An electronics box on the side of our camera yoke needs its lid. The box is upright in use, with the lid as its outer side wall.

The box's rim measures 50 x 100 mm with 3 mm corners, long side vertical. From the rim's centre, M3 threads are at ±21 mm across and ±46 mm up and down. The lowest 10 mm of the box is solid, so the room inside starts 40 mm below centre. A 1 mm sponge gasket lies on the rim and is squeezed to 0.7 mm.

Rain runs over it, and any water that gets in must find its way out. Weight is welcome on this side, since it offsets a drive on the other arm. We build ten a year.

Since weight helps here, I choose 2 mm stainless sheet. The lid weighs about 79 g, where aluminium of the same thickness would weigh 27 g. The steel is also stiffer over the 92 mm between the upper and lower screws, where the gasket pushes back.

The outline follows the box's rim, with four 3.4 mm clearance holes over its threads. Laser cutting makes the outline and every hole in one go and needs no tool. The sheet stays flat, because a folded edge would add work and the gasket already seals.

A 3 mm drain sits 38.5 mm below centre, so its lower edge is level with the floor of the room inside. Higher up, it would leave a puddle under the electronics. The lid is tumbled to take off the burrs, then powder coated.

The model, in FreeCAD:

```python
"""Side box lid, drawn lying flat about the rim's centre. In use y points up and z outward; z = 0 lies on the gasket."""

import FreeCAD as App
import Part
from FreeCAD import Vector

CLEAR = {2.5: 2.9, 3: 3.4, 4: 4.5, 5: 5.5, 6: 6.6}
DRAIN_D = 3
LID_T = 2
SIDE_BOX = (50, 100, 33)
BOX_FOOT = 10


def corners(x, y):
    return [(i * x, j * y) for i in (-1, 1) for j in (-1, 1)]


def discs(points, d):
    return [Part.makeCylinder(d / 2, LID_T, Vector(x, y, 0)) for x, y in points]


def box_lid_screws(size):
    return corners(size[0] / 2 - 4, size[1] / 2 - 4)


lid = Part.makeBox(SIDE_BOX[0], SIDE_BOX[1], LID_T, Vector(-SIDE_BOX[0] / 2, -SIDE_BOX[1] / 2, 0))
lid = lid.makeFillet(3, [e for e in lid.Edges if e.BoundBox.ZLength > LID_T / 2])
screws = discs(box_lid_screws(SIDE_BOX), CLEAR[3])
drain = discs([(0, BOX_FOOT + (DRAIN_D - SIDE_BOX[1]) / 2)], DRAIN_D)

result = lid.cut(screws + drain)
Part.show(result)
```
